- Holds the two bearings in which a vehicle's steered rear frame turns. Datum: the top face of the frame's seat ring; heights along the vertical axis.
- Seat ring: bore 156.3 mm, outside 240 mm, eight M12 threads on a 190 mm circle.
- Bearings: two 30216, 80 × 140 × 28.25. The outer rings' backs face each other, at −79.75 and +37 mm.
- Below the lower bearing: a 110 × 140 × 12 shaft seal. The turning yoke begins at −131 mm.
- On top, at +89 mm: a sealed cap with four M5 screws on a 150 mm circle.
- Grease must reach the space between the bearings.
- Load: 13 kN upward, and 5.5 kN sideways at ground level, 823 mm below the datum.
- Mud and water. One a year.

Both bearing seats must stay round and in line, so I keep welding away from this piece and bolt it in. It is turned from thick S355 tube.

- A 156 mm spigot locates in the seat ring. A 216 × 16 mm flange lies on top, with eight 13.5 mm holes.
- The side force gives 5.5 kN × 823 mm = 4.5 kN m. With its share of the upward load, the most loaded bolt sees 4 × 4.5 / (8 × 0.19) + 13 / 8 = 13.5 kN, modest for an M12.
- Each outer ring is pressed from its own end against a land 7 mm high, so the lands take thrust both ways.
- The lower bore runs on at the same diameter to −125 mm and holds the seal too. That leaves 6 mm over the yoke.
- Above the flange the outside is 160 mm: enough wall for the M5 threads, while the flange bolts' heads still clear it.
- An M6 grease hole enters 10 mm below the upper bearing.

CAD program (CadQuery, mm):

```python
"""Kingpin housing. z is up from the ground: the datum, the seat ring's top face, lies at z = 823."""

import math
import cadquery as cq


def sin(degrees):
    return math.sin(math.radians(degrees))


def cos(degrees):
    return math.cos(math.radians(degrees))


def circle_of(count, diameter, first=0, centre=(0, 0)):
    """Evenly spaced points on a pitch circle."""
    turns = [first + 360 * k / count for k in range(count)]
    return [(centre[0] + diameter / 2 * cos(a), centre[1] + diameter / 2 * sin(a)) for a in turns]


R7 = 0.04  # off the radius of a seat for a taper roller bearing's cup
CLEAR = {3: 3.4, 4: 4.5, 5: 5.5, 6: 6.6, 8: 9, 10: 11, 12: 13.5, 16: 17.5, 20: 22}  # clearance holes
COARSE = {3: 0.5, 4: 0.7, 5: 0.8, 6: 1, 8: 1.25, 10: 1.5, 12: 1.75, 16: 2, 20: 2.5}  # pitches
DECK_Z = 800
DECK_T = 5
KING_BEARING = (80, 140, 28.25, 26, 22)  # 30216
HOUSING_D = 160
HOUSING_Z = 698
HOUSING_TOP = 912
KING_SHOULDER = 715
KING_UPPER = 860
KING_SEAT_T = 28
SPIGOT_D = 156
KING_FLANGE = (216, 16)
KING_BOLTS = circle_of(8, 190, 22.5)
KING_NIPPLE_Z = 850
KING_SEAT_Z = DECK_Z - DECK_T + KING_SEAT_T
KING_CAP_HOLES = circle_of(4, 150, 45)


def drill(body, diameter, plane, points, depth):
    """Holes so deep under each point of the plane."""
    return body.copyWorkplane(cq.Workplane(plane)).pushPoints(points).hole(diameter, depth)


def tap(body, thread, plane, points, depth):
    """Blind threads: the core hole runs three pitches deeper."""
    body = drill(body, thread, plane, points, depth)
    return drill(body, core_hole(thread), plane, points, depth + 3 * COARSE[thread])


def core_hole(thread):
    return round(thread - COARSE[thread] + 0.001, 1)


cup, lower, r, spigot = KING_BEARING[1] / 2 - R7, KING_SHOULDER + KING_BEARING[2], HOUSING_D / 2, SPIGOT_D / 2
rim, top = KING_FLANGE[0] / 2, KING_SEAT_Z + KING_FLANGE[1]

housing = (
    cq.Workplane("XZ")
    .polyline([
        (cup, HOUSING_Z), (spigot, HOUSING_Z), (spigot, KING_SEAT_Z), (rim, KING_SEAT_Z), (rim, top), (r, top),
        (r, HOUSING_TOP), (cup, HOUSING_TOP), (cup, KING_UPPER), (cup - 7, KING_UPPER), (cup - 7, lower), (cup, lower),
    ])
    .close()
    .revolve(360, (0, 0), (0, 1))
)
housing = housing.faces("<Z").edges().chamfer(1)
housing = housing.faces(">Z").edges().chamfer(0.5)
housing = housing.edges(cq.selectors.RadiusNthSelector(-1)).edges(">Z").chamfer(1)

housing = drill(housing, CLEAR[12], cq.Plane.named("XY", (0, 0, top)), KING_BOLTS, KING_FLANGE[1])
housing = tap(housing, 5, cq.Plane.named("XY", (0, 0, HOUSING_TOP)), KING_CAP_HOLES, 12)
# M6, for a grease nipple between the bearings
housing = drill(housing, 6, cq.Plane.named("XZ", (0, -r, KING_NIPPLE_Z)), [(0, 0)], r)

result = housing
```
